The bezel of a 1U server carries a green mark in the middle of its face, and you have that mark to design. Air must pass through its centre.

It sits on a flat steel face 1.2 mm thick and about 16.7 mm high between two bends. The face has an air opening 49.5 mm long and 8.5 mm high, centred on the mark. Four 1.4 mm holes lie round it, 54.5 mm apart along the bezel and 7 mm apart in height. Behind the face there is free room of several millimetres.

The mark may stand up to 2 mm proud. Hands brush over it, and the air is at 10 to 35 °C. Plastics must be rated V-0. We need 100,000 a year.

A coloured ring with fixings on its back suits injection moulding. PC-ABS V-0 meets the fire rating and takes green paint.

The ring is 59 x 16 mm, which keeps it on the flat between the bends. Its 49.5 x 7 mm eye leaves the air path open and covers the long edges of the steel opening. It stands 1.3 mm proud, with 2° of draft and 0.4 mm rounded edges where hands pass.

Four 1.1 mm posts go through the 1.4 mm holes and are heat staked behind the sheet, so no screws or clips are needed. The posts are 85% as thick as the 1.3 mm face, above the usual 50 to 60%, so sink marks may show on the painted side; the first mouldings must be painted and checked for them over each post. Each head is 2.2 mm across and 0.4 mm high, wide enough to cover its hole.

The model, in CadQuery:

```python
"""Badge."""

import math

import cadquery as cq

SHEET = 1.2
BADGE_L, BADGE_W, BADGE_H, BADGE_EDGE = 59, 16, 1.3, 0.4
EYE_L = 49.5
EYE_W = 7
POST_D = 1.1
POST_PITCH = (54.5, 7)
STAKE_D, STAKE_H = 2.2, 0.4
CORE_DRAFT = 2


def badge_blank(post_length=SHEET + STAKE_H * (STAKE_D / POST_D) ** 2):
    """The badge as moulded: its posts hold the stock for their heads."""
    draft = 2 * BADGE_H * math.tan(math.radians(CORE_DRAFT))
    eye = (
        cq.Workplane("XY")
        .rect(EYE_L - draft, EYE_W - draft)
        .workplane(offset=BADGE_H)
        .rect(EYE_L, EYE_W)
        .loft(ruled=True)
    )
    posts = (
        cq.Workplane("XY")
        .rarray(*POST_PITCH, 2, 2)
        .circle(POST_D / 2)
        .extrude(-post_length)
    )
    return (
        cq.Workplane("XY")
        .rect(BADGE_L, BADGE_W)
        .extrude(BADGE_H, taper=CORE_DRAFT)
        .cut(eye)
        .edges("not <Z")
        .fillet(BADGE_EDGE)
        .union(posts)
    )


# heads, heat staked behind the frame
heads = (
    cq.Workplane("XY", origin=(0, 0, -SHEET))
    .rarray(*POST_PITCH, 2, 2)
    .circle(STAKE_D / 2)
    .extrude(-STAKE_H)
)

result = badge_blank(SHEET).union(heads)
```
